The head of a pipette turns on a tube inside the handle. This part keeps the tube from leaving the handle, yet lets staff take the head off. Origin: the tube's axis; y points across the handle.
- Tube: Ø11.92 mm, with a groove 1.75 mm wide and Ø9.92 mm at its floor. It turns to any angle.
- Handle slot: 13.4 mm wide and 1.8 mm high through the wall, open at the handle's surface at y −12. Behind the wall, from y −9 to y 4.8, it is at least 14.4 mm wide.
- A recess 6 mm wide bares the part's upper face from the surface to y −9.6.
- Axial load: up to 70 N either way, while the tube may turn.
- It must stay in by itself and come out with a fingernail.
- 5,000 a year.

A flat fork, pushed in from the side, can hold the tube axially and still let it turn. It is 1.6 mm thick, for the 1.75 mm groove. Its 10.14 mm eye clears the groove's floor by 0.11 mm all round.

The mouth between the prongs is 9.3 mm, so each prong springs out 0.31 mm to pass the 9.92 mm floor, then closes behind it. Sloped tips guide it on. The prongs spread behind the wall, where the slot is wider; in the wall itself they would have only 0.1 mm a side. Acetal bends that far without harm and slides well under the turning tube.

The fork covers about 20 mm² of the groove's flank, so 70 N presses with some 3.5 MPa. The body fills the slot's width at 13.2 mm and ends level with the handle. A 5 x 1.4 mm slot under the recess takes the fingernail. The flat shape moulds without slides.

The part in build123d (millimetres):

```python
"""Head clip. A fork that springs over the tube's groove. A fingernail draws it by the slot, and the head comes off."""

from build123d import *

CUT = Mode.SUBTRACT
TUBE_WAIST_R = 5
CATCH_T = 1.6
CATCH_Z = 6.6
LEVER_Y = 12

half = [(-LEVER_Y, CATCH_Z - 0.5), (0.5 - LEVER_Y, CATCH_Z), (3.8, CATCH_Z), (3.8, TUBE_WAIST_R + 0.4), (2, TUBE_WAIST_R - 0.35), (0, TUBE_WAIST_R - 0.35)]
with BuildPart() as p:
    with BuildSketch(Plane.YZ):
        Polygon(*[(y, -z) for y, z in half], *reversed(half), align=None)
        Circle(TUBE_WAIST_R + 0.07, mode=CUT)
        with Locations((1.7 - LEVER_Y, 0)):
            SlotOverall(5, 1.4, rotation=90, mode=CUT)
    extrude(amount=CATCH_T, dir=(1, 0, 0))

result = p.part
```
